Water on the floor has to get into a robot's squeegee past its leading blade, while air rushes in with it. The trailing blade then wipes the floor dry. Design the leading one.

- It lies against the front of a carrier 364 mm long, with an 18 mm soft cap at each end. That front reaches from 11 to 27 mm above the floor; the holder in which the carrier hangs juts out over the blade at 28 mm. All 400 mm must be covered.
- Six M3 screws hold it under a strip: 22 mm above the floor, at ±35, ±105 and ±168 mm from the middle.
- Suction of 8 kPa acts behind it, through a 16 mm hole.
- The squeegee presses on the floor with 21 N, shared by two blades. It must follow dips and joints of 4 mm.
- Grit, water, neutral detergent; a wearing part.
- One per machine, 2,000 a year, plus spares.

The leading blade should bend easily and leak on purpose. It is flat natural rubber, 2.5 mm thick, soft and tough against grit, and die-cut in one stroke with its holes and notches.

It measures 400 × 27 mm, so it covers the end caps and ends level with the top of the carrier's front, 1 mm under the holder. Below the carrier 11 mm is free to bend, which lets it follow dips under its share of the 21 N, about 10 N.

Nine notches, 3 mm wide and 6 mm high, stand 40 mm apart along the lower edge. They reach past the middle of the free height, so they stay open when the blade is bent over. Together they open 9 × 3 × 6 = 162 mm², a little less than the 201 mm² of the suction hole. The air is therefore fastest at the floor, where it must pick up water.

The screw holes are 3.4 mm.

The part in FreeCAD (millimetres):

```python
"""Front blade, drawn lying flat: x runs from its middle, y is the height above the floor, and z = 0 is the face that lies on the carrier."""

import FreeCAD as App
import Part
from FreeCAD import Vector

SQUEEGEE_L = 400
CARRIER_Z = (11, 27)
BLADE_T = 2.5
BLADE_SCREW_Z = 22
NOTCH = (3, 6)
BLADE_SCREWS = [-168, -105, -35, 35, 105, 168]  # from its middle
CLEAR = {3: 3.4, 4: 4.5, 5: 5.5, 6: 6.6}


def holes(points, d, reach=4):
    """Through holes, reach to each side of the XY plane."""
    return [Part.makeCylinder(d / 2, 2 * reach, Vector(x, y, -reach)) for x, y in points]


def make_front_blade():
    rubber = Part.makeBox(SQUEEGEE_L, CARRIER_Z[1], BLADE_T, Vector(-SQUEEGEE_L / 2, 0, 0))
    # let water in, also when the blade is bent over
    notches = [
        Part.makeBox(NOTCH[0], 2 * NOTCH[1], BLADE_T + 2, Vector(x - NOTCH[0] / 2, -NOTCH[1], -1))
        for x in range(-160, 161, 40)
    ]
    screws = holes([(x, BLADE_SCREW_Z) for x in BLADE_SCREWS], CLEAR[3])
    return rubber.cut(notches + screws)


result = make_front_blade()
Part.show(result)
```
